Twelve small pistons must rise and fall together. This part joins them to one central rod. Datum: the plane of the pistons' shoulders, z upward, y along the row from its middle.
- Pistons: 9 mm apart, y −49.5 to 49.5. Each has a Ø3 mm shoulder at z 0 and a Ø2 mm spigot above, ending in a Ø4 mm clip at z 9.8. A Ø3.6 mm spring under the clip, 7.8 mm long, pulls the shoulder up with 3.6 N.
- The pistons must find their own bores sideways.
- Seal drag: 0.7 N a piston.
- Central rod: Ø4 mm shoulder at z 9.5, with an M2.5 stud 8 mm long.
- Two fixed Ø3 mm guide pins at y ±54; stroke 17 mm.
- Two Ø2 mm rods pass through at y ±9.
- Room: 114 x 10.4 mm.
- 5,000 a year.

Any bending of the bar gives the outer channels a different volume, so stiffness comes first. I use an upright channel in glass-filled PBT, with a 2 mm floor and side walls rising to 9.5 mm. With about 300 mm⁴ and 9 GPa, the drag of six pistons a side bends the ends by some 0.03 mm.

The piston springs stand on the floor between the walls. The spigots' holes are 2.4 mm, so each piston can float 0.2 mm sideways into line. The rods pass through 2.5 mm holes.

On one guide pin runs a reamed 3.03 mm eye, on the other an open fork 3.1 mm wide. The fork takes up any error in the pins' distance, so the bar cannot jam between them. A solid boss in the middle is tapped for the stud. Everything else is moulded in one straight pull.

CAD program (build123d, mm):

```python
"""Piston bar."""

from math import radians, tan
from build123d import *

DRAFT, SHUT_OFF = 0.6, 2.2  # degrees; the second is for the bar's outside
CUT = Mode.SUBTRACT
CHANNELS, PITCH = 12, 9
ROW = [PITCH * (i - (CHANNELS - 1) / 2) for i in range(CHANNELS)]
BAR_H = 9.5
BAR_FLOOR = 2
BAR_Y = 51.6
BAR_Z = 4.2
GUIDE_Y = 54
GUIDE_BORE = 3.03
GUIDE_H = 4.5
SPIGOT_D = 2
ROD_STUD_D = 2.5
ROD_RELIEF = 1
HEAD_Y = 59
HEAD_Z = 7
PUSH_D = 2
FACE_Z = 12.5


def pad(centre, length, width, z0, z1, r=0, draft=DRAFT):
    """A rectangle that has its size at z0 and widens toward z1."""
    grow = abs(z1 - z0) * tan(radians(draft))
    with BuildPart() as p:
        for z, g in ((z0, 0), (z1, grow)):
            with BuildSketch(Plane((*centre, z))) as s:
                Rectangle(length + 2 * g, width + 2 * g)
                if r:
                    fillet(s.vertices(), r + g)
        loft(ruled=True)
    return p.part


def rib(x0, x1, y0, y1, z0=0, z1=FACE_Z):
    return pad(((x0 + x1) / 2, (y0 + y1) / 2), abs(x1 - x0), abs(y1 - y0), z0, z1)


def bar_skin():
    return pad((0, 0), 2 * BAR_Z, 2 * BAR_Y, 0, BAR_H, draft=SHUT_OFF) + pad((0, 0), 5.4, 2 * GUIDE_Y + 5, 0, BAR_H, 1, SHUT_OFF)


thread_d = ROD_STUD_D
guide_d = GUIDE_BORE

with BuildPart() as p:
    add(bar_skin())
    for s in (1, -1):
        add(rib(1.3 - BAR_Z, BAR_Z - 1.3, s * 2.35, s * BAR_Y, BAR_FLOOR, BAR_H + 1), mode=CUT)
        add(rib(-HEAD_Z, HEAD_Z, s * (BAR_Y - 0.5), s * HEAD_Y, GUIDE_H, BAR_H + 1), mode=CUT)
    add(rib(-1.55, 1.55, -HEAD_Y, 1.7 - GUIDE_Y, 0, BAR_H), mode=CUT)  # a fork on one guide pin, a reamed eye on the other
    with Locations((0, GUIDE_Y)):
        Hole(guide_d / 2)
    with Locations([(0, y) for y in ROW]):
        Hole(SPIGOT_D / 2 + 0.2)  # the pistons float sideways
    with Locations((0, -PITCH), (0, PITCH)):
        Hole(PUSH_D / 2 + 0.25)
    with Locations((0, 0, BAR_H)):
        CounterBoreHole(thread_d / 2, ROD_STUD_D / 2 + 0.1, ROD_RELIEF)

result = p.part
```
